This pipe takes liquid R134a, 14 g/s at up to 24 bar, from the condenser of a cabinet cooler down to a filter drier that is clipped to a stay on the same condenser, so its two ends do not move against each other. The condenser's socket faces right, is 6 mm deep and has a bore of 6.45 mm; from the centre of its bottom, the drier's upward socket of the same bore has its mouth 7 mm to the left, 39 mm to the rear and 119 mm down, and is 10 mm deep. The cover's front corner, cut off at 45°, passes 24.7 mm away to the front right, and a vertical 9.5 mm hot gas pipe stands 27 mm to the right and 43 mm to the rear; plan for 2,000 a year.

Since both ends hang on the condenser, the pipe needs no flexible loop and can be short. It is soft copper tube, 6.35 mm outside with a 0.7 mm wall, which fits both sockets. Liquid at about 1.1 g/cm³ moves through its 4.95 mm bore at 14 / 1.1 / 0.192 cm² = 66 cm/s, slow enough to lose little pressure.

The pipe leaves the condenser to the right, turns down, crosses back at a slant and turns down into the drier. Three bends of 13 mm radius do this.

The first leg is 23 mm long: 6 mm in the socket, 4 mm clear for the torch and 13 mm for the bend. That brings the pipe to 5.3 mm from the cover's cut corner, so I would not make it longer.

The slanting run goes straight to the drier's axis and passes 22 mm clear of the hot gas pipe. It lies 27 mm above the drier's mouth, which leaves 14 mm of straight tube above that joint.

CAD program (build123d, mm):

```python
"""Liquid pipe."""

from build123d import *

GRILLE_Z = 595
RAIL_DEPTH = 180
RAIL_SCREW_X = 198
TUBE_PITCH = 25
TUBE_ROW = 21.65
TUBES = 12
FIN_PITCH = 2
FINS = 88
PACK_L = FINS * FIN_PITCH
COIL_HALF = PACK_L + 0.5
TUBE_END = COIL_HALF + 13.5
CONDENSER = dict(at=Vector(0, -RAIL_DEPTH, GRILLE_Z), rows=3, first=43, web=97, foot=31, ear=RAIL_SCREW_X - COIL_HALF, closed=(-1, 1), casing=(-20, -75))
GAS_TUBE = (9.525, 0.7, 16)
LIQUID_TUBE = (6.35, 0.7, 13)
CAPILLARY_TURNS = 5.5
CAPILLARY_PITCH = 3.5
LAP = 10
DUCT_PIPE_X = 202
LIQUID_PIPE_X = 213
LIQUID_Z = 372
DRIER_D, DRIER_L, DRIER_Z = 19, 100, 245
DRIER_X = DUCT_PIPE_X - CAPILLARY_TURNS * CAPILLARY_PITCH
BRANCH_HOLE = 4
CLIP_T = 1.2
CUT = Mode.SUBTRACT


def circles(plane, points, d):
    with BuildSketch(plane) as sketch:
        with Locations(*points):
            Circle(d / 2)
    return sketch.sketch


def tube_at(coil, row, k):
    """y and z of a tube in its coil. Row 0 is the rear one, tube 0 the lowest."""
    return -coil["first"] - row * TUBE_ROW, (k - (TUBES - 1) / 2 + (-1) ** row / 4) * TUBE_PITCH


def tube_end(coil, row, k):
    return coil["at"] + Vector(TUBE_END, *tube_at(coil, row, k))


HOT_IN, LIQUID_OUT = tube_end(CONDENSER, 0, TUBES - 1), tube_end(CONDENSER, 2, 0)
STAY_DEPTH = -HOT_IN.Y - GAS_TUBE[0] / 2 - CLIP_T
DRIER_DEPTH = STAY_DEPTH + CLIP_T + DRIER_D / 2
LIQUID_ROUTE = [LIQUID_OUT, (LIQUID_PIPE_X, LIQUID_OUT.Y, LIQUID_OUT.Z), (LIQUID_PIPE_X, LIQUID_OUT.Y, LIQUID_Z),
                (DRIER_X, -DRIER_DEPTH, LIQUID_Z), (DRIER_X, -DRIER_DEPTH, DRIER_Z + DRIER_L - LAP)]
route = LIQUID_ROUTE
tube = LIQUID_TUBE
port = None
out = (0, -1, 0)
hole = BRANCH_HOLE

d, wall, radius = tube
corners = [Vector(p) - Vector(route[0]) for p in route]
with BuildPart() as pipe:
    with BuildLine():
        FilletPolyline(*corners, radius=radius)
    with BuildSketch(Plane(corners[0], z_dir=corners[1])):
        Circle(d / 2)
        Circle(d / 2 - wall, mode=CUT)
    sweep()
    if port is not None:
        extrude(circles(Plane(port - Vector(route[0]), z_dir=out), [(0, 0)], hole), d, mode=CUT)

result = pipe.part
```
